Two 6005 bearings (25 x 47 x 12 mm) share the straight 47.01 mm bore of a housing in the delivery robot's bogie pivot. Something must hold their inner rings 30 mm apart while a nut clamps them on the shaft.

The shaft is 24.99 mm in diameter, with a small chamfer where that diameter begins, behind a 20 mm thread. It goes in last, blind, after both bearings are in the housing, so your part has to wait in line for it. The inner rings are 32 mm outside. The outer rings stand still, and nothing that turns may touch them. The pivot swings 20° each way, is greased and sealed, and sees only the nut's clamping force along the axis. Make it 40 a year.

A plain tube would do the clamping, but in the closed housing it would drop by about 8 mm and block the shaft. So this one has a collar.

The tube is 30 mm long, 25.1 mm inside and 31 mm outside, which keeps it within the inner rings' faces. The collar is 46.4 mm in diameter and hangs at most 0.3 mm off centre in the 47 mm bore. A 1 mm chamfer at each end of the tube's bore catches the edge of the shaft's full diameter over that much. The collar is 12 mm long, so the tube can tip only a little, and starts 2 mm from the tube's end, clear of the fixed outer ring. Once the shaft is in, it centres the spacer, and the collar swings free.

It is turned from 6061 bar. The load is pure compression on a 3 mm wall, and the length is the one size that matters.

The model, in FreeCAD:

```python
"""Bearing spacer."""

import FreeCAD as App
import Part
from FreeCAD import Vector

SPACER_L = 30


def section(outer, inner=()):
    """Half the section of a round piece, from its outer and inner lines."""
    points = [Vector(r, 0, z) for r, z in [*outer, *inner[::-1]]]
    return Part.Face(Part.makePolygon(points + points[:1]))


SPACER_IN, SPACER_OUT, SPACER_COLLAR_R = 12.55, 15.5, 23.2
SPACER_SKIN = [(SPACER_OUT, 0), (SPACER_OUT, 2), (SPACER_COLLAR_R - 0.5, 2), (SPACER_COLLAR_R, 2.5), (SPACER_COLLAR_R, 14), (SPACER_OUT, 14), (SPACER_OUT, SPACER_L)]
SPACER_BORE = [(SPACER_IN + 1, 0), (SPACER_IN, 1), (SPACER_IN, SPACER_L - 1), (SPACER_IN + 1, SPACER_L)]


def make_bearing_spacer():  # its collar keeps it in line in the housing until the shaft comes
    return section(SPACER_SKIN, SPACER_BORE).revolve(Vector(0, 0, 0), Vector(0, 0, 1), 360)


result = make_bearing_spacer()
Part.show(result)
```
